Strut for the landing leg of a 9.3 kg multirotor. Two legs share the landing, and each swings on an axle. Measured down the leg from that axle, a clamp with a 25.4 mm bore holds the strut from 12 to 40 mm. At the other end a foot has a socket of 25.6 mm bore, from 311 to 345 mm, where the strut is bonded in. An M3 cross bolt passes the foot at 328. The skid's axis is at 359.

With the leg down it leans 23.5 degrees from the vertical, and a hard landing pushes the skid straight up with 190 N. The servo lifts the leg in every flight, so keep it light. Wet, gritty floors. 40 a year.

A landing bends the strut most at the clamp's mouth. The skid is 319 mm further down, and at 23.5 degrees that gives a lever of 127 mm, so the moment is 190 x 127 = 24 N m.

The sockets ask for 25.4 mm outside. Drawn 6061-T6 of that size with a 0.7 mm wall has a section modulus of 326 mm3, so it sees 74 MPa. It yields at about 240, which leaves room for a landing that isn't level. It weighs under 50 g.

The tube fills both sockets to their floors: 345 - 12 = 333 mm. The only other feature is a 3.2 mm hole through both walls, 17 mm from the lower end, for the cross bolt. There the moment is small, about 2 N m, so the hole costs no strength that matters. Sawing, drilling and black anodising are all it needs.

CAD program (CadQuery, mm):

```python
"""Leg tube. z = 0 is its lower end, 345 mm down the leg from the axle, and z runs up the leg."""

import cadquery as cq

M3_CLOSE = 3.2
TUBE_D = 25.4
TUBE_WALL = 0.7
LEG_L = 359
KNUCKLE_FLOOR = 12
TEE_FLOOR = 14
TEE_BOLTS = (31, 0)
LEG_TUBE_L = LEG_L - KNUCKLE_FLOOR - TEE_FLOOR


def tube_of(d, bore, length):
    return cq.Workplane("XY").circle(d / 2).circle(bore / 2).extrude(length)


d = TUBE_D
wall = TUBE_WALL
length = LEG_TUBE_L
z = TEE_BOLTS[0] - TEE_FLOOR

bolt_hole = cq.Workplane("YZ", origin=(0, 0, z)).circle(M3_CLOSE / 2).extrude(d, both=True)

result = tube_of(d, d - 2 * wall, length).cut(bolt_hole)
```
